To close a vacuum flange clamp, this part swings about a 3 mm pin into an open slot, and a nut on it then draws the two halves together. All lengths run from the pin centre. The slot around the pin is 5.3 mm wide, with its floor 3.6 mm away; the nut's washer has a 5.3 mm bore.

The nut has 12 mm of M5 x 0.8 thread behind its bearing face. That face stands at 36 mm when the nut first takes load over a fresh seal, and at least 8 mm of thread must then be engaged. It can come down to 18.1 mm when the clamp is closed empty. The nut is open for 35 mm from its face, and the end should stay inside it in the closed clamp. Tension reaches 2 kN, in room air and in bakes at 150 °C. We need 1,500 a year.

The first catch of the nut sets the length: 36 mm plus 9 mm of engagement makes 45 mm. With the clamp closed empty, the nut ends at 53.1 mm and still covers the tip. The thread is 29 mm long and so starts at 16 mm, ahead of the nut's lowest position.

The eye is a 6.5 mm ball, so it is turned together with the shank. Two flats bring it to 5.1 mm, 0.1 mm a side in the slot, and a 3.1 mm hole lets it turn on the pin. The ball clears the slot floor by 0.35 mm.

The ball's section beside the hole is about 13.5 mm², slightly less than the M5 thread's 14.2 mm², so the eye is the weakest place: 2 kN / 13.5 = 148 MPa. Quenched and tempered 42CrMo4 bar carries that with a wide margin and needs no heat treatment after machining. Nickel plating protects it from rust.

The model, in build123d:

```python
"""Swing bolt."""

from build123d import *

EYE_HOLE_D = 3.1  # turns on the 3 mm pin
THREAD_D = 5
BOLT_L = 45  # middle of the eye to the tip; latches over an unsqueezed O-ring
TIP_CHAMFER = 0.6  # the tip also keeps its centre hole
EYE_D = 6.5
EYE_T = 5.1

with BuildPart() as bolt:
    with BuildSketch(Plane.YZ):
        Circle(THREAD_D / 2)
    extrude(amount=BOLT_L)
    chamfer(bolt.edges().sort_by(Axis.X)[-1], TIP_CHAMFER)
    Sphere(EYE_D / 2)
    with Locations((0, 0, EYE_T), (0, 0, -EYE_T)):
        Box(EYE_D, EYE_D, EYE_T, mode=Mode.SUBTRACT)
    Hole(EYE_HOLE_D / 2)

result = bolt.part
```
